Between the two body halves of an electric unicycle runs a trough, over the top of the wheel. It closes the gap and holds the controls. This is its left half, up to the middle plane. Datum: the axle; angles from straight up.

- Body screws, 3.5 mm: 221 mm out at ±35°, 217.3 at ±60°, 227 at 12° forward. The body's screw posts leave 2 mm on this side of the middle plane.
- Carrying handle, folded: 33 mm wide, its underside on a 235 mm radius about a point 8 mm forward and 9 above the axle.
- Handle bracket: 19.4 mm wide, comes up through the floor over about 61 mm, below a pivot 82 mm back and 230 up: from 25 mm behind the pivot to 36 in front, along a line that falls 22.5° to the rear.
- Charge socket behind and push button in front, both with 12 mm threads and 15 mm flanges, on the middle plane.
- A small cap behind the top, held by a 2.9 mm screw from below, which meets the floor 110 mm back and 206 up.
- The body's outer edge, over the trough: 2.5 mm thick, on a 226.5 mm radius about a point 33 mm above the axle, 13.5 to 18 mm from the middle plane.

Rain and grit get in here. 50,000 a year.

Everything mounted here sits on the middle plane, so splitting the trough there turns each hole in its floor into a half hole. The half then draws sideways out of a simple mould, and the two halves close round socket, button, screw and bracket.

It is injection moulded in polycarbonate, 2 mm thick. The floor's outside is on a 217 mm radius about a point 19 mm above the axle, which leaves 8 mm under the folded handle at the top. The side wall stands 18.5 mm from the middle plane, 2 mm clear of the handle. It ends on a 221 mm radius about a point 34 mm above the axle, inside the body's outer edge. The floor has 1° of draft.

Five tabs, 2 mm thick with 4 mm holes, reach inward to the body's screws. The posts clamp them, so the channel needs no screws of its own. The port holes are 12.2 mm across, at 49° in front and behind, measured about the floor's centre. The bracket's opening is 65 mm long and leaves 0.6 mm beside it. Behind the bracket it leaves 0.7 mm at the floor's underside. An opening 1 mm shorter at that end would leave only 0.1 mm, less than moulding and bent sheet can hold. The right half needs the same opening, so its designer is asked to end it 27 mm behind the pivot too, before the moulds are cut.

The model, in CadQuery:

```python
"""Left channel. The origin is on the middle plane, 53 mm above the axle; x points to the rear, y up and z outward to the left.

The constants count x and angles forward; hand = -1 mirrors them.
"""

import math
import cadquery as cq

AXLE_Y = -53  # the axle, under the origin
SHELL_SCREWS = [(221, -35), (221, 35), (217.3, -60), (217.3, 60), (227, 12)]  # radius and angle about the axle
RIM_Y = -20
CHANNEL_Y, CHANNEL_R, CHANNEL_HALF, CHANNEL_WALL, CHANNEL_END = -34, 217, 18.5, 2, 95
PORT_ANGLE, PORT_D = 49, 12  # charge socket behind, button in front
PIVOT = (-82, 177)
PIVOT_LEAN = 22.5
BRACKET_SHEET = 2.5
BRACKET_HALF = 7.2
BLUE_ANGLE = -30.5


def clock(radius, angle, centre=(0, 0)):
    """The point at an angle clockwise from the top."""
    return centre[0] + radius * math.sin(math.radians(angle)), centre[1] + radius * math.cos(math.radians(angle))


def lean(height, degrees):
    return height * math.tan(math.radians(degrees))


def conic(before, corner, after, radius):
    """The control points of a conic round at a corner."""
    p = cq.Vector(*corner)
    a, b = (cq.Vector(*before) - p).normalized(), (cq.Vector(*after) - p).normalized()
    back = radius / math.tan(a.getAngle(b) / 2)
    return [(v.x, v.y) for v in (p + a * back, p, p + b * back)]


def shell_screws():
    return [clock(r, a, (0, AXLE_Y)) for r, a in SHELL_SCREWS]


def at_channel(angle, radius=CHANNEL_R):
    """On the channel's floor, with z pointing out of it."""
    return cq.Plane(origin=(*clock(radius, angle, (0, CHANNEL_Y)), 0), xDir=(*clock(1, angle + 90), 0), normal=(*clock(1, angle), 0))


hand = -1

inner, top, slope = CHANNEL_R - CHANNEL_WALL, CHANNEL_HALF + CHANNEL_WALL, lean(CHANNEL_HALF, 1)
foot_in, foot_out = (inner, 0), (CHANNEL_R, 0)
edge_low, edge_high = (CHANNEL_R + 30, CHANNEL_HALF), (CHANNEL_R + 30, top)
round_out = conic(foot_out, (CHANNEL_R + slope, CHANNEL_HALF), edge_low, 1)
round_in = conic(edge_high, (inner + slope, top), foot_in, 2.5)

half = (
    cq.Workplane("XZ")
    .moveTo(*foot_in)
    .lineTo(*foot_out)
    .lineTo(*round_out[0])
    .bezier(round_out)
    .lineTo(*edge_low)
    .lineTo(*edge_high)
    .lineTo(*round_in[0])
    .bezier(round_in)
    .close()
    .revolve(2 * CHANNEL_END, (0, 0), (0, 1))
    .rotate((0, 0, 0), (0, 0, 1), 90 - CHANNEL_END)
    .translate((0, CHANNEL_Y, 0))
)
half = half.intersect(cq.Workplane("XY", origin=(0, RIM_Y + 1, -1)).circle(442 / 2).extrude(31))

for x, y in shell_screws():  # tabs, held between the shells
    reach, angle = math.hypot(x, y - CHANNEL_Y), math.degrees(math.atan2(hand * x, y - CHANNEL_Y))
    tab = (
        cq.Workplane("XY")
        .polyline([(-4.5, reach - 4.5), (4.5, reach - 4.5), (7, inner + 0.8), (-7, inner + 0.8)])
        .close()
        .extrude(CHANNEL_WALL)
        .edges("|Z and <Y")
        .fillet(4.4)
        .rotate((0, 0, 0), (0, 0, 1), -angle)
        .translate((0, CHANNEL_Y, 0))
    )
    half = half.union(tab)
half = half.cut(
    cq.Workplane("XY").pushPoints([(hand * x, y) for x, y in shell_screws()]).circle(2).extrude(CHANNEL_WALL)
)

# Half holes for socket, button and the small cap's screw
for a, d in ((-PORT_ANGLE, PORT_D + 0.2), (PORT_ANGLE, PORT_D + 0.2), (BLUE_ANGLE, 3.2)):
    half = half.cut(cq.Workplane(at_channel(hand * a)).workplane(offset=-3.5).circle(d / 2).extrude(5))

# The handle bracket's way through
way_height = BRACKET_HALF + BRACKET_SHEET + 0.6 + 1
draft = lean(way_height, 3)
way = (
    cq.Workplane("XY", origin=(hand * PIVOT[0], PIVOT[1], -1))
    .transformed(rotate=(0, 0, hand * PIVOT_LEAN))
    .center(hand * 5.5, -12.5)
    .rect(65, 13)
    .workplane(offset=way_height)
    .rect(65 - 2 * draft, 13 - 2 * draft)
    .loft(ruled=True)
)
half = half.cut(way)

result = half
```
